A cabinet's left side panel is plywood, and its raw front edge shows when the door is open. This part covers it and helps to hold the door.

- Depths count from the cabinet's front, heights from its base.
- The side panel is 25 mm thick, with its front edge at 50 mm. Drawers slide out just inside it.
- The space is 865 mm high, from 22 to 887 mm.
- The shut door's inner face is at 22 mm and must not touch.
- The door's axis is 3.5 mm outside the panel's outer face, at 22.5 mm. Three pivot eyes sit on it at 32.25, 325.25 and 618.25 mm high. Each has a 4 mm screw shank, 22 mm long, at 45° to the front.
- Opened fully, the door's corner strikes the outer side at 45 mm, with up to 1,250 N spread over the height.
- One per cabinet, 20 cabinets a year.

The door strikes 45 mm behind the front, which is 5 mm ahead of the plywood. A solid post 27 mm deep, from 23 to 50 mm, takes that blow in its own wood and stays 1 mm clear of the shut door. It is rosewood, 25 mm wide like the panel, so it doesn't narrow the way for the drawers.

The eyes' shanks enter through the outer side, 3 mm behind the front corner. Their 2.8 mm pilots run in at 45° and end near the middle of the post, in solid wood.

Glue and three 8 mm dowels hold the post to the panel's edge. The dowels are at 95, 450 and 810 mm, at least 60 mm from any eye. A single flute, 3 mm deep with a 10 mm radius, runs down the front. The section is the same from end to end, so it can be routed in one pass and drilled in a jig.

The part in FreeCAD (millimetres):

```python
"""Left post. Height from the cabinet's base runs along x; fluted front face at z = 0, outer side toward +y."""

import FreeCAD as App
import Part
from FreeCAD import Vector

LEFT = -1
PILOT = 0.7  # of a wood screw's diameter
CASE_H = 905
SIDE_T = 25
TOP_T = 18
BOTTOM_T = 22
FRONT_Y = 50  # the side panel's front edge
FLUTE_R = 10
FLUTE_DEPTH = 3
POST_D = 27
DOWEL_D = 8
DOWEL_IN_SOLID = 16
FIXING_Z = (95, 450, 810)  # dowels
CEILING = CASE_H - TOP_T
DOWEL_HOLE = DOWEL_IN_SOLID + 0.5
DOOR_T = 22
AXIS_OUT = 3.5
PIVOT_Z = [34 + 293 * n for n in range(3)]
EYE_T = 2.5
EYE_GAP = 1
SHANK_D = 4
SHANK_L = 22
POST_Y = FRONT_Y - POST_D
AXIS_Y = (DOOR_T + POST_Y) / 2  # midway between the shut door and the post
POST_EYE_Z = [z - (EYE_T + EYE_GAP) / 2 for z in PIVOT_Z]
SHANK_PILOT = SHANK_L + 1.5


def holes(origin, direction, stations, d, depth):
    """Holes drilled from points along a line parallel to the x axis."""
    return [Part.makeCylinder(d / 2, depth, origin + Vector(z, 0, 0), direction) for z in stations]


def post_pilots(hand):
    """For the pivot eyes, from the door's axis."""
    origin = Vector(0, -hand * (SIDE_T / 2 + AXIS_OUT), POST_Y - AXIS_Y)
    return holes(origin, Vector(0, hand, -1), POST_EYE_Z, SHANK_D * PILOT, SHANK_PILOT)


hand = LEFT

flute = Part.makeCylinder(
    FLUTE_R, CEILING - BOTTOM_T, Vector(BOTTOM_T, 0, FLUTE_R - FLUTE_DEPTH), Vector(1, 0, 0)
)
dowel_holes = holes(Vector(0, 0, -POST_D), Vector(0, 0, 1), FIXING_Z, DOWEL_D, DOWEL_HOLE)

post = Part.makeBox(CEILING - BOTTOM_T, SIDE_T, POST_D, Vector(BOTTOM_T, -SIDE_T / 2, -POST_D))
post = post.cut([flute] + dowel_holes + post_pilots(hand))

result = post
Part.show(result)
```
